- Carries the outer end of the pin on which a lift cylinder's rod pushes up a heavy hydraulic boom. The boom itself holds the pin's inner end.
- Datum: pin axis, with y along the cylinder's push, which stays within 6° of it.
- Pin: 100 mm. The rod eye is 110 mm wide; this part's inner face lies 61 mm from the eye's middle.
- It closes a bracket that stands 311 mm off the boom's side. Four 20 mm ribs end against it at 0°, 60°, 120° and 180°, from 180 to 195 mm radius, with 15 mm plates between them. Two 15 mm skirts meet it at x = ±180 to ±195, y = −10 to −40.
- The pin's locking flag lies on the outer face; its M16 screw sits 110 mm from the axis, at 112°.
- Load: half of the cylinder's 585 kN, so 293 kN, with shocks from hammering.
- Twelve a year, outdoors.

The pin bears directly in this plate, so bearing pressure sets the thickness: 293,000 / (100 × 50) = 59 MPa in 50 mm of S355. It is cut from plate and welded to the bracket. Only then is the 100 mm hole bored, in line with the boom's, because welding would pull a finished bore out of line.

The outline follows the bracket's half hexagon and stands at least 7 mm outside it, which leaves a ledge for the seam. Its corners are rounded by 40 to 60 mm.

The push goes towards +y, where the ribs and plates stand, so the load passes into them close to the bore. Below the pin the edge is at y = −140, which leaves 90 mm of steel under the hole.

The flag's M16 thread runs right through the plate.

CAD program (CadQuery, mm):

```python
"""Hood cover."""

import math
import cadquery as cq

ORIGIN = (0, 0)
BOOM_ANGLE = 61.8
RAM_PIN = 100
FLAG_ARM = 110
HEAVY_LUG = 50


def polar(r, angle, about=ORIGIN):
    return (about[0] + r * math.cos(math.radians(angle)), about[1] + r * math.sin(math.radians(angle)))


FLAG_ANGLE = {"lift rod": 50}
HOOD_COVER_OUTLINE = [(190, -140, 50), (225, 0, 60), (112, 205, 60), (-85, 205, 60), (-235, 40, 50), (-205, -140, 40)]
thick = HEAVY_LUG

piece = cq.Workplane("XY").polyline([(x, y) for x, y, _ in HOOD_COVER_OUTLINE]).close().extrude(thick)
for x, y, radius in HOOD_COVER_OUTLINE:
    piece = piece.edges(cq.selectors.NearestToPointSelector((x, y, thick / 2))).fillet(radius)

# A bore that is line-bored through the weldment, then honed to H7.
piece = piece.faces(">Z").workplane(origin=(0, 0, thick)).hole(RAM_PIN)

# The thread for a pin flag's screw: right through.
piece = (
    piece.faces(">Z")
    .workplane(origin=(0, 0, thick))
    .pushPoints([polar(FLAG_ARM, FLAG_ANGLE["lift rod"] + BOOM_ANGLE)])
    .hole(16)
)

result = piece
```
